- Body of a waterproof micro servo: gears run on its deck; motor, potentiometer and board hang below.
- Datum: z from the servo's underside, x from mid-length.
- Passes a 23 × 13 mm frame opening.
- Covers meet it at z 3.1 and 14.5. A 0.5 mm cord ring seals the upper seam; at the lower one a gasket 0.4 mm wide, in a groove of the bottom cover, presses on the rim.
- At x −5.75: ball bearing 6 × 2.5 mm, top at z 14.5, loaded with 67 N; below it a potentiometer, 8.6 mm across, with a flat 3.8 mm from its axis on the motor's side, face at z 11.2, pilot 5.1 × 0.6 mm.
- At x 5.35: motor, 8 mm along x, 10 mm across, face at z 13.5, nose 3.5 × 0.6 mm.
- Gear pins: 1 mm at x 0.25, lower end z 11.1; 0.8 mm at (4.57, −2.90), lower end z 13.5.
- An 8.82 mm wheel turns on the 1 mm pin, z 14.8 to 15.6.
- Board's upper face: z 3.1.
- Screws, 1.2 mm: (±9.9, ±4.9).
- Gear centres hold 0.02 mm, wet or dry. 30,000 a year.

The gear centres decide the material. Nylon swells in water, so I mould the case in PBT with 30% glass, and one side of the mould forms lip, bearing seat and pin holes together.

The outside is 22.6 × 12.6 mm, with side walls of 1.1 mm just above the lower seam. The deck is 1.0 mm thick, too thin for the bearing, so a 7.8 mm boss runs down to z 11.2. It leaves 0.9 mm round the bearing and a shelf under it, and the potentiometer's pilot enters from below. A second boss gives the 1 mm pin 3.7 mm of depth. The short pin goes through the deck and stands on the motor.

A cross wall keys the motor by its flat, and four ribs stop the board at z 3.1.

The sealing lip is 1.1 mm high, with corners cut to leave the screws outside. Its inner face would touch the 8.82 mm wheel, so it is scalloped there.

The model, in CadQuery:

```python
"""Middle case. Lip, bearing seat and pin holes are all formed by the mould's cavity, whose pins are tuned until the gears' centres hold 0.02 mm."""

from math import acos, copysign, cos, radians, sin, sqrt, tan
import cadquery as cq

LENGTH = 22.6
WIDTH = 12.6
EDGE = 0.5  # corner radius
INSIDE_R = 0.3  # where walls meet a floor
SEAM_Z, DECK_Z = 3.1, 14.5
REBATE = 0.25  # shadow line at both seams
# gears: module, teeth
MAIN_WHEEL, MAIN_PINION = (0.3, 31), (0.3, 9)  # the third and the last mesh
BOTTOM_WHEEL, FIRST_PINION = (0.2, 43), (0.2, 9)
FIRST_WHEEL, MOTOR_PINION = (0.2, 21), (0.2, 9)
BOTTOM_WHEEL_D = 8.82


def centres(a, b):
    return a[0] * (a[1] + b[1]) / 2


OUTPUT_X = 5.55 - LENGTH / 2
PIN_X = OUTPUT_X + centres(MAIN_WHEEL, MAIN_PINION)
MOTOR_X = 5.35
FIRST_REACH, MOTOR_REACH = centres(BOTTOM_WHEEL, FIRST_PINION), centres(FIRST_WHEEL, MOTOR_PINION)
FIRST_ANGLE = -acos((FIRST_REACH**2 + (MOTOR_X - PIN_X) ** 2 - MOTOR_REACH**2) / (2 * FIRST_REACH * (MOTOR_X - PIN_X)))
FIRST_X, FIRST_Y = PIN_X + FIRST_REACH * cos(FIRST_ANGLE), FIRST_REACH * sin(FIRST_ANGLE)
SLIP, PUSH = 0.02, 0.01  # on the diameter: glued seats; the spindle in its bearing, and the two pins, which are pushed into the deck and trapped by the cover
END_PLAY = 0.02  # grease film at each thrust face
BREAK = 0.1
BOTTOM_WHEEL_Z = 14.8
PAD_Z = BOTTOM_WHEEL_Z - END_PLAY  # thrust pads on the deck
PIN_D = 1.0
GEAR_PIN_Z = 11.1
FIRST_PIN_D = 0.8
SIDESTEP = 0.55  # with its pin drawn, the bottom gear slides this far out from under the motor pinion, to be changed
BEARING_D = 6
BEARING_H = 2.5
# octagons: x, y, cut, radius, nose
LIP = (10.4, 5.2, 12.8, 1.5, 0.3)  # the nose lies outside the wheels, so that the cover's register passes them unbroken
LIP_W = 0.85
LIP_H = 1.1
ROOM = (10.3, 5.2, 12.7, 1.2, 0)  # inside the middle case at its open end; 0.1 clear of the motor at the deck
SCREW_X, SCREW_Y = 9.9, 4.9
SCREWS = [(i * SCREW_X, j * SCREW_Y) for i in (-1, 1) for j in (-1, 1)]
SCREW_HOLE_D = 1.3
PIN_BOSS_D = 2.6
RIB = 0.9
DECK_T = 1.0
UNDER_DECK_Z = DECK_Z - DECK_T
SEAT_D, SEAT_Z = 7.8, 11.2  # bearing boss; the potentiometer lies against its face
CROSS_WALL_Z = 8
PAD_D = 2.2
FIRST_PAD_D = 1.4  # inside the first pinion's roots and clear of the bottom wheel's teeth
MOTOR_W = 8
NOSE_D = 3.5
POT_D = 8.6
POT_FLAT = 3.8
POT_PILOT_D = 5.1


def octagon(size, grow=0):
    x, y, cut, radius, nose = size
    x, y, cut = x + grow, y + grow, cut + grow * sqrt(2)
    half = [(x, cut - x), (cut - y, y), (y - cut, y), (-x, cut - x)]
    corners = half + [(-u, -v) for u, v in half]
    points = [(u - nose, v - copysign(nose, v)) if u == -x else (u, v) for u, v in corners]
    return cq.Sketch().polygon(points + points[:1]).vertices().fillet(max(radius + grow, 0.3))


def plate(length, width, radius):
    return cq.Sketch().rect(length, width).vertices().fillet(radius)


def upward(z):
    return cq.Workplane("XY", origin=(0, 0, z))


def downward(z):
    return cq.Workplane(cq.Plane(origin=(0, 0, z), xDir=(1, 0, 0), normal=(0, 0, -1)))


def flare(height, angle):
    """How far a wall with this draft angle steps out over the height."""
    return height * tan(radians(angle))


foot_z, head_z = SEAM_Z + REBATE, DECK_Z - REBATE
room = (
    upward(SEAM_Z)
    .placeSketch(octagon(ROOM))
    .extrude(UNDER_DECK_Z - SEAM_Z, taper=0.5)
    .faces(">Z")
    .edges()
    .fillet(INSIDE_R)
)
# bearing boss, running out into the end wall
grow = flare(DECK_Z - SEAT_Z, 0.5)
room = room.cut(
    downward(DECK_Z)
    .pushPoints([(OUTPUT_X - SEAT_D / 2, 0)])
    .slot2D(2 * SEAT_D + 2 * grow, SEAT_D + 2 * grow)
    .extrude(DECK_Z - SEAT_Z, taper=0.5)
)
wall_x = MOTOR_X - MOTOR_W / 2 - 0.15
key_x = OUTPUT_X + POT_FLAT + 0.1
guides = [(x, side * (POT_D / 2 + 1.12)) for x in (OUTPUT_X, wall_x - RIB) for side in (-1, 1)]
bosses = [
    (RIB, WIDTH, [(wall_x - RIB / 2, 0)], CROSS_WALL_Z),  # keys the motor by its flat
    (wall_x - key_x - RIB / 2, PIN_BOSS_D, [((wall_x + key_x - RIB / 2) / 2, 0)], SEAT_Z - 1),  # holds the gear pin and keys the potentiometer
    (RIB, 2, guides, SEAM_Z),  # guide the potentiometer and seat the board
]
for length, width, points, z in bosses:
    grow = flare(DECK_Z - z, 0.5)
    room = room.cut(
        downward(DECK_Z)
        .pushPoints(points)
        .rect(length + 2 * grow, width + 2 * grow)
        .extrude(DECK_Z - z, taper=0.5)
    )

case = upward(foot_z).placeSketch(plate(LENGTH, WIDTH, EDGE)).extrude(head_z - foot_z, taper=0.5)
case = case.union(upward(SEAM_Z).placeSketch(plate(LENGTH - 2 * REBATE, WIDTH - 2 * REBATE, EDGE)).extrude(REBATE))
case = case.union(upward(head_z).placeSketch(plate(LENGTH - 2 * REBATE, WIDTH - 2 * REBATE - 0.1, EDGE)).extrude(REBATE))
case = case.union(upward(DECK_Z).placeSketch(octagon(LIP)).extrude(LIP_H))
grow = flare(LIP_H, 1)
case = case.cut(downward(DECK_Z + LIP_H).placeSketch(octagon(LIP, grow - LIP_W)).extrude(LIP_H, taper=1))
case = case.faces(">Z").edges().chamfer(BREAK)
# room for the bottom wheel
scallop_d = BOTTOM_WHEEL_D + 0.4 + 2 * grow
case = case.cut(
    downward(DECK_Z + LIP_H)
    .pushPoints([(PIN_X - SIDESTEP / 2, 0)])
    .slot2D(SIDESTEP + scallop_d, scallop_d)
    .extrude(LIP_H, taper=1)
)
case = case.cut(room)
for x, y, d in ((PIN_X, 0, PAD_D), (FIRST_X, FIRST_Y, FIRST_PAD_D)):
    case = case.union(upward(DECK_Z).pushPoints([(x, y)]).circle(d / 2).extrude(PAD_Z - DECK_Z, taper=10))
case = (
    case.copyWorkplane(upward(DECK_Z))
    .pushPoints([(OUTPUT_X, 0)])
    .cskHole(BEARING_D + SLIP, BEARING_D + 0.4, 60, BEARING_H)
)
case = case.copyWorkplane(upward(DECK_Z)).pushPoints([(OUTPUT_X, 0)]).hole(POT_PILOT_D + SLIP, DECK_Z - SEAT_Z)
for x, y, d, end in ((PIN_X, 0, PIN_D, GEAR_PIN_Z), (FIRST_X, FIRST_Y, FIRST_PIN_D, UNDER_DECK_Z)):  # the first pin stands on the motor
    case = case.copyWorkplane(upward(PAD_Z)).pushPoints([(x, y)]).cskHole(d + PUSH, d + 2 * BREAK, 60, PAD_Z - end)
case = (
    case.copyWorkplane(downward(UNDER_DECK_Z))
    .pushPoints([(MOTOR_X, 0)])
    .cskHole(NOSE_D + SLIP, NOSE_D + 0.3, 60, DECK_T)  # centres the motor
)
case = case.cut(
    upward(SEAM_Z)
    .pushPoints(SCREWS)
    .circle(SCREW_HOLE_D / 2 + flare(DECK_Z - SEAM_Z, 0.5))
    .extrude(DECK_Z - SEAM_Z, taper=0.5)
)

result = case
```
